The idler pulley of a belt drive is carried on one side only, by a spindle that turns in two bearings. Design the spindle. Datum: the pulley's hub face; positions along the axis in mm.

- Pulley: bore 8, 27 long, ahead of the datum; held by M3 set screws 4.5 from its hub face. The belt's centre is 18 ahead.
- Bearings: two 608 (8 × 22 × 7) with an 8 mm sleeve between them, from 5.5 to 27.5 behind the datum. Each inner ring is 12.5 across.
- The housing's mouth is 31 behind; do not pass it.
- A carriage passes 30 ahead.
- Load: 100 N from belt tension, at most 380 N, across the axis at the belt's centre.
- Speed: 1,000 rpm.
- The bearings must not creep on the spindle.
- 600 a year.

The belt pulls 27 mm beyond the middle of the nearer bearing. At 380 N the bending moment there is 10.3 N·m, and in an 8 mm shaft that gives 204 MPa, turning with every revolution. Plain mild steel would be marginal, so I take 42CrMo4, quenched and tempered. The part is round throughout and is turned; the bearing seat is then ground, because its k5 fit allows only 6 µm.

An 11 mm collar, 5.5 mm long, sets the distance between pulley and bearing, and so the belt's line. It stays smaller than the 12.5 mm inner ring and cannot rub on the outer one.

A shaft that bends with every turn cracks first in the corners at both ends of the collar. Both have a radius of 0.2 mm, which the bearing's 0.3 mm chamfer clears; I ask the pulley's designer for a 0.3 mm chamfer on its bore too, at the hub face. At the bearing's corner 380 N gives 178 MPa, and with that radius the peak is about 2.4 times as high, some 430 MPa, against about 500 MPa that the tempered steel endures. A sharp corner, of 0.05 mm or less, would more than treble the 178 MPa, to over 530 MPa.

The bearing seat is 8.005 mm, a light press fit, because a load fixed in direction would make a loose inner ring creep on a turning spindle. The pulley's end is 7.98 mm, so that it slides on for the set screws. A groove for an E-clip lies right behind the second bearing, where there is no bending, and locks the 22 mm stack against the collar. Blackening protects the steel without changing the fits noticeably.

The part in build123d (millimetres):

```python
"""Idler pin. Turns with the toothed idler; its collar sets the idler in line with the motor's pulley.

Z points ahead; the datum, the pulley's hub face, lies at z = -6.
"""

from math import radians, sin, tan
from build123d import *

CUT, ADD = Mode.SUBTRACT, Mode.ADD
UP = (0, 0, 1)
BED_T = 10
PULLEY_GAP = 4
PULLEY_L = 27
PULLEY_W = PULLEY_GAP - BED_T
BEARING_608 = (8, 12.5, 22, 7)
IDLER_LIP = 1.5
IDLER_SLEEVE_L = 8
IDLER_STACK = IDLER_LIP + 2 * BEARING_608[3] + IDLER_SLEEVE_L


def blend(before, corner, after, radius):
    """Start, middle and end of the arc that rounds a corner."""
    a, b = (before - corner).normalized(), (after - corner).normalized()
    half = radians(a.get_angle(b)) / 2
    return corner + a * radius / tan(half), corner + (a + b).normalized() * radius * (1 / sin(half) - 1), corner + b * radius / tan(half)


def outline(corners):
    """A face through corners (x, y) or (x, y, radius)."""
    points = [Vector(c[0], c[1]) for c in corners]
    turns = [blend(points[k - 1], points[k], points[(k + 1) % len(points)], c[2]) if len(c) > 2 and c[2] else (points[k],) for k, c in enumerate(corners)]
    edges = []
    for turn, following in zip(turns, turns[1:] + turns[:1]):
        if len(turn) == 3:
            edges.append(Edge.make_three_point_arc(*turn))
        if (following[0] - turn[-1]).length > 1e-6:
            edges.append(Edge.make_line(turn[-1], following[0]))
    return Face(Wire(edges))


def rectangle(a, b, radius=0):
    return [(a[0], b[0], radius), (a[1], b[0], radius), (a[1], b[1], radius), (a[0], b[1], radius)]


def seat(point, way):
    return Location(Plane(point, z_dir=way))


def turned(profile, way=UP, points=((0, 0, 0),), mode=ADD):
    """Revolves a closed profile of (diameter, height) about an axis through each point."""
    body = Solid.revolve(Plane.XZ * outline([(c[0] / 2, *c[1:]) for c in profile]), 360, Axis.Z)
    with Locations(*[seat(p, way) for p in points]):
        add(body, mode=mode)


IDLER_BEARING_W = (-BED_T - IDLER_LIP - BEARING_608[3], -BED_T - IDLER_STACK)
PIN_PRESS, PIN_SHOULDER, PIN_NOSE, PIN_GROOVE = 8.005, 11, 7.98, (6, 0.75)  # a k5 seat; the groove takes a DIN 6799 clip
PIN_FILLET = 0.2  # in the corners at both ends of the collar; the bearing's chamfer clears it, and the pulley's bore needs one of 0.3
COLLAR_W, CLIP_W = IDLER_BEARING_W[0] + BEARING_608[3], IDLER_BEARING_W[1] - PIN_GROOVE[1]
PIN_ENDS = CLIP_W - 2, PULLEY_W + PULLEY_L - 1

low, high = PIN_ENDS
with BuildPart() as pin:
    turned([(0, low), (PIN_PRESS - 1, low), (PIN_PRESS, low + 0.5), (PIN_PRESS, COLLAR_W, PIN_FILLET), (PIN_SHOULDER, COLLAR_W), (PIN_SHOULDER, PULLEY_W), (PIN_NOSE, PULLEY_W, PIN_FILLET),
            (PIN_NOSE, high - 0.5), (PIN_NOSE - 1, high), (0, high)])
    turned(rectangle((PIN_GROOVE[0], PIN_SHOULDER), (CLIP_W, CLIP_W + PIN_GROOVE[1])), mode=CUT)

result = pin.part
```
